Design the insulator that separates a 5 kV conductor from a grounded tube in a vacuum feedthrough baked at 450 °C; 2,000 are needed a year. Distances run from its vacuum end. A live metal cap with a 4.3 mm bore covers the first 1.4 mm, and a filler ring of 0.3 mm wire must lie beyond its edge. The grounded tube, 9.05 mm inside up to 9.2, narrows to a 7.1 mm neck from 10.9 to a floor at 12.3 that locates the insulator; the floor's hole is 6.4 mm. Both joints are leak-tight, and the neck's carries 31 N towards the vacuum end. A 2.4 mm conductor runs through, and from 17.85 it carries a contact 2.45 mm across. The air-side end enters a cable plug: at most 4.72 mm across, ending between 26.75 and 27.2. Vacuum surrounds the part between cap and neck; the bore and the far end are in air.

Alumina stands the bake and can be metallised for brazing. It is pressed isostatically and sintered, then ground where metal locates on it.

A 4.2 mm spigot, 1.7 mm long, takes the cap and leaves 0.3 mm for the filler wire. The 5.5 mm tail, a 45 degree cone and the 7 mm collar give 6.8 + 1.1 + 1.6 = 9.5 mm of bare surface in vacuum, or 0.53 kV/mm. The collar's shoulder rests on the tube's floor, and the 4.5 mm nose ends at 26.85.

The bore is 2.6 mm, so 0.1 mm of air surrounds the conductor. Under the grounded collar that air would take ln(1.3/1.2) = 0.08 against ln(3.5/1.3)/9.4 = 0.105 for the ceramic: 43% of the voltage at switch-on, 2.2 kV, enough to discharge. So the bore is metallised and joined to the live cap. The nose is rounded 0.2 mm at its outer tip and at its root.

CAD program (CadQuery, mm):

```python
"""Insulator."""

import cadquery as cq

FLANGE_T = 7.2
POCKET_DEPTH = 2.5
BODY_H = 15
BARREL_L = 10.6
CUFF_L = 2
EDGE_BREAK = 0.1
SEAL_WALL, SEAL_LAP, SEAL_FLOOR = 0.35, 1.4, 0.4
SLEEVE_L = 15
FILLER_WIRE = 0.3  # silver-copper rings
INSULATOR_D, INSULATOR_BORE_D, INSULATOR_DEPTH, NOSE_R = 4.5, 2.6, 3.5, 0.2
COLLAR_D, COLLAR_L, TAIL_D, SPIGOT_D = 7, 3, 5.5, 4.2
SEAL_SPACING = 9.5  # from the earthed sleeve to the live cap, for 5 kV
PIN_OUT = 8.6
BODY_L = CUFF_L + FLANGE_T - POCKET_DEPTH + BODY_H
SHELL_L = BODY_L + BARREL_L
COLLAR_SEAT = SLEEVE_L - SEAL_FLOOR
SPIGOT_L = SEAL_LAP + FILLER_WIRE
COLLAR_TOP = SEAL_SPACING + 2 * SEAL_LAP
SHELL_Z = PIN_OUT + POCKET_DEPTH - CUFF_L
MOUTH_Z = SHELL_Z + SHELL_L
SLEEVE_Z = SHELL_Z - SEAL_WALL
INSULATOR_Z = SLEEVE_Z + COLLAR_SEAT - COLLAR_TOP
INSULATOR_L = MOUTH_Z - INSULATOR_DEPTH - INSULATOR_Z


def rim(part, d, z):
    """The round edge of diameter d at height z."""
    return [e for e in part.edges("%CIRCLE").vals() if abs(e.radius() - d / 2) + abs(e.Center().z - z) < 1e-4]


# spigot for the cap, bare tail, collar for the sleeve, nose
collar_foot = COLLAR_TOP - COLLAR_L
insulator = (
    cq.Workplane("XZ")
    .polyline([
        (0, 0), (SPIGOT_D / 2, 0), (SPIGOT_D / 2, SPIGOT_L), (TAIL_D / 2, SPIGOT_L),
        (TAIL_D / 2, collar_foot - (COLLAR_D - TAIL_D) / 2), (COLLAR_D / 2, collar_foot), (COLLAR_D / 2, COLLAR_TOP),
        (INSULATOR_D / 2, COLLAR_TOP), (INSULATOR_D / 2, INSULATOR_L), (0, INSULATOR_L),
    ])
    .close()
    .revolve(360, (0, 0), (0, 1))
)
insulator = insulator.newObject(
    rim(insulator, SPIGOT_D, 0) + rim(insulator, TAIL_D, SPIGOT_L) + rim(insulator, COLLAR_D, COLLAR_TOP)
).chamfer(EDGE_BREAK)
insulator = insulator.newObject(
    rim(insulator, INSULATOR_D, INSULATOR_L) + rim(insulator, INSULATOR_D, COLLAR_TOP)
).fillet(NOSE_R)
insulator = insulator.faces(">Z").workplane(origin=(0, 0, 0)).hole(INSULATOR_BORE_D)

result = insulator
```
